- One of two like-handed propellers on a 78 g quadcopter; it turns anticlockwise seen from above.
- Heights from the top face of the motor's cap: the Ø0.8 mm steel shaft ends at 3.35 mm, the duct's rim is at 6.65 mm. The duct bore is Ø48 mm.
- Lift wanted: 0.19 N in a hover at about 35,400 rpm, 0.29 N at full throttle.
- The motor gives 1.2 mN m at most, at up to 42,000 rpm.
- It is fitted and pulled off by hand, without a screw.
- It meets furniture and fingers now and then, at 0 to 40 °C.
- 400,000 a year, from moulds without side cores.

PA6 suits a thin blade that must give in a knock and not splinter. It is injection moulded, parted along the blade edges, and fed at the hub's tip so that both blades fill alike.

Two blades reach Ø43.2 mm, which leaves 2.4 mm to the duct. The chord is widest, 7.8 mm, at about half the radius, and the blade flattens from 23° at a third of the radius to 8° at the tip as its speed rises. Thickness falls from 1.0 to 0.5 mm; the edges keep a 0.15 mm radius so that the nylon fills them.

At 42,000 rpm a blade of about 0.07 g, centred 11.5 mm out, pulls with 16 N. Over some 2.5 mm² at the root that is 6 MPa.

The 0.75 mm bore grips the 0.8 mm shaft over 2.6 mm. A ring-shaped hollow round it thins the lower hub to walls of about 1 mm. The hub is only 5 mm high, under a flat dome that starts at 3.5 mm, so that it covers the blade roots, and passes 4.4 mm at a radius of 2.3 mm; that leaves about 2 mm over the bore, right under the gate, and 0.8 mm over the hollow. At 6.5 mm, under a taller dome, the tip would be a solid lump some 3.4 mm thick, which can sink or hold a void. Full-throttle lift is estimated at 0.27 N on a full cell and 0.22 N with warm motors, short of the aim, and needs a bench test.

The model, in CadQuery:

```python
"""Anticlockwise propeller; z = 0 is the hub's foot, 0.45 mm above the top face of the motor's cap. MOTOR_Z, MOTOR_TOP and HUB_Z are heights in the aircraft."""

import cadquery as cq

MOTOR_L = 16.7
SHAFT_L = 4.3
MOTOR_Z = 4.5
MOTOR_TOP = MOTOR_Z + MOTOR_L
HUB_Z, HUB_R, HUB_SIDE, HUB_H, HUB_BORE = 22.6, 3.25, 3.5, 5, 0.75  # low, so that no thick lump lies over the bore
BLADE = ((2.6, 1.0, 3.2, -1.7, 1.3, 1.0), (7, 1.8, 3.4, -4.0, 0.9, 0.85), (11.5, 2.3, 3.4, -5.2, 1.1, 0.75),
         (16.5, 2.4, 3.3, -3.9, 2.0, 0.65), (21.5, 1.8, 3.1, -1.1, 2.7, 0.5))
CAMBER = 0.05  # of the chord
BLADE_EDGE_R = 0.15  # round enough for the nylon to fill


def turned(profile):
    """A profile of (radius, height) revolved about an upright axis."""
    return cq.Workplane("XZ").polyline(profile).close().revolve(360, (0, 0, 0), (0, 1, 0))


def camber_line(row):
    """The centres of a blade section's two edges, its crest, and the way out of its upper face."""
    _, lead_y, lead_z, trail_y, trail_z, _ = row
    lead, trail = cq.Vector(lead_y - BLADE_EDGE_R, lead_z), cq.Vector(trail_y + BLADE_EDGE_R, trail_z)
    chord = lead - trail
    out = cq.Vector(-chord.y, chord.x)
    return lead, trail, trail + chord * 0.55 + out * CAMBER, out.normalized()


def blade():
    """One blade along x, for a rotor that turns anticlockwise."""
    sections = []
    for row in BLADE:
        r, lead_y, lead_z, trail_y, trail_z, thick = row
        lead, trail, crest, out = camber_line(row)
        edge, belly = out * BLADE_EDGE_R, out * (thick / 2)
        start = lead + edge
        section = (
            cq.Workplane("YZ", origin=(r, 0, 0))
            .moveTo(start.x, start.y)
            .threePointArc(crest + belly, trail + edge)
            .threePointArc((trail_y, trail_z), trail - edge)
            .threePointArc(crest - belly, lead - edge)
            .threePointArc((lead_y, lead_z), start)
            .close()
        )
        sections.append(section.val())
    return cq.Workplane(obj=cq.Solid.makeLoft(sections))


def hub_hollow():
    return turned([(1.35, 0), (HUB_R - 1, 0), (HUB_R - 1.05, 2.9), (1.8, 3.8), (1.4, 3.8)])


def make_anticlockwise_propeller():
    hub = (
        cq.Workplane("XZ")
        .moveTo(0.5, HUB_H)
        .lineTo(0, HUB_H)
        .lineTo(0, 0)
        .lineTo(HUB_R - 0.3, 0)
        .lineTo(HUB_R, 0.7)
        .lineTo(HUB_R, HUB_SIDE)
        .threePointArc((2.3, 4.4), (0.5, HUB_H))
        .close()
        .revolve(360, (0, 0, 0), (0, 1, 0))
    )
    one_blade = blade()
    # the whole wall of the stock 0.75 bore grips the 0.8 shaft
    bore = cq.Workplane("XY").circle(HUB_BORE / 2).extrude(MOTOR_TOP + SHAFT_L - HUB_Z)
    lead_in = cq.Workplane(obj=cq.Solid.makeCone(HUB_BORE / 2 + 0.2, HUB_BORE / 2 - 0.1, 0.45))
    return (
        hub.union(one_blade)
        .union(one_blade.rotate((0, 0, 0), (0, 0, 1), 180))
        .cut(hub_hollow())
        .cut(bore)
        .cut(lead_in)
    )


result = make_anticlockwise_propeller()
```
